Nine shaft ends in a jacking robot need closing by the same small part, 3,600 a year. On four of them it clamps a bearing's inner ring, 25 mm bore and 33.6 mm outside, that stands 0.5 mm proud of the shaft; it must not touch the outer ring. One keeps a gear with a 20 mm bore on its shaft. The other four sit on 25 mm guide posts and stop the rising lift through a rubber ring of 26 x 32 mm, against up to 2 kN; there the part enters a 34 mm bore, and a cover comes down to 8 mm above the post's end. Every shaft end has an M6 thread in its centre.

The tightest of the three places sets each size. A 32 mm disc enters the 34 mm bore with 1 mm to spare, covers nearly all of the rubber ring, and presses on the bearing's inner ring without reaching the outer one.

At 5 mm thick it takes the whole head of a countersunk M6 screw, which is about 3.7 mm deep. The top is then flush and stays 3 mm under the cover; a cap screw's 6 mm head would hit it. At 2 kN the screw sees about 100 MPa.

The underside is plain, so the same disc bridges the 0.5 mm step at the bearings. It is turned from S355 bar, drilled, countersunk and zinc-plated. One part number for nine places also means one spare on the shelf.

The model, in build123d:

```python
"""End cap."""

from build123d import *

CLEAR = {3: 3.4, 4: 4.5, 5: 5.5, 6: 6.6, 8: 9, 10: 11}
SINK = 2.24  # ISO 10642 head over thread diameter
LEAD = 0.5  # lead-in chamfer of turned pieces
END_CAP = [(32, 5)], []
ON = (Align.CENTER, Align.CENTER, Align.MIN)
UNDER = (Align.CENTER, Align.CENTER, Align.MAX)


def rod(d, z0, z1, points=((0, 0),), mode=Mode.ADD):
    with Locations(*[(x, y, min(z0, z1)) for x, y in points]):
        Cylinder(d / 2, abs(z1 - z0), align=ON, mode=mode)


def bore(d, z0, z1, points=((0, 0),)):
    rod(d, z0, z1, points, Mode.SUBTRACT)


def countersunk(points, top, m):
    bore(CLEAR[m], 0, top, points)
    with Locations(*[(x, y, top) for x, y in points]):
        Cone(0, SINK * m / 2, SINK * m / 2, align=UNDER, mode=Mode.SUBTRACT)


def contour(steps, side):
    """Points (r, z) along turned steps, outside (1) or inside (-1), with a lead-in on each proud corner."""
    points, z = [], 0
    for k, (d, length) in enumerate(steps):
        drops = [side * (d - steps[j][0]) / 2 if 0 <= j < len(steps) else d for j in (k - 1, k + 1)]
        before, after = [drop > 3.1 * LEAD and length > 3 * LEAD for drop in drops]
        points += [(d / 2 - side * LEAD, z), (d / 2, z + LEAD)] if before else [(d / 2, z)]
        z += length
        points += [(d / 2, z - LEAD), (d / 2 - side * LEAD, z)] if after else [(d / 2, z)]
    return points


def length_of(profile):
    return sum(length for _, length in profile[0])


def turned(profile):
    inside = contour(profile[1], -1) or [(0, 0), (0, length_of(profile))]
    with BuildPart(mode=Mode.PRIVATE) as p:
        with BuildSketch(Plane.XZ):
            Polygon(*contour(profile[0], 1), *inside[::-1], align=None)
        revolve(axis=Axis.Z)
    return p.part


with BuildPart() as p:
    add(turned(END_CAP))
    countersunk([(0, 0)], length_of(END_CAP), 6)

result = p.part
```
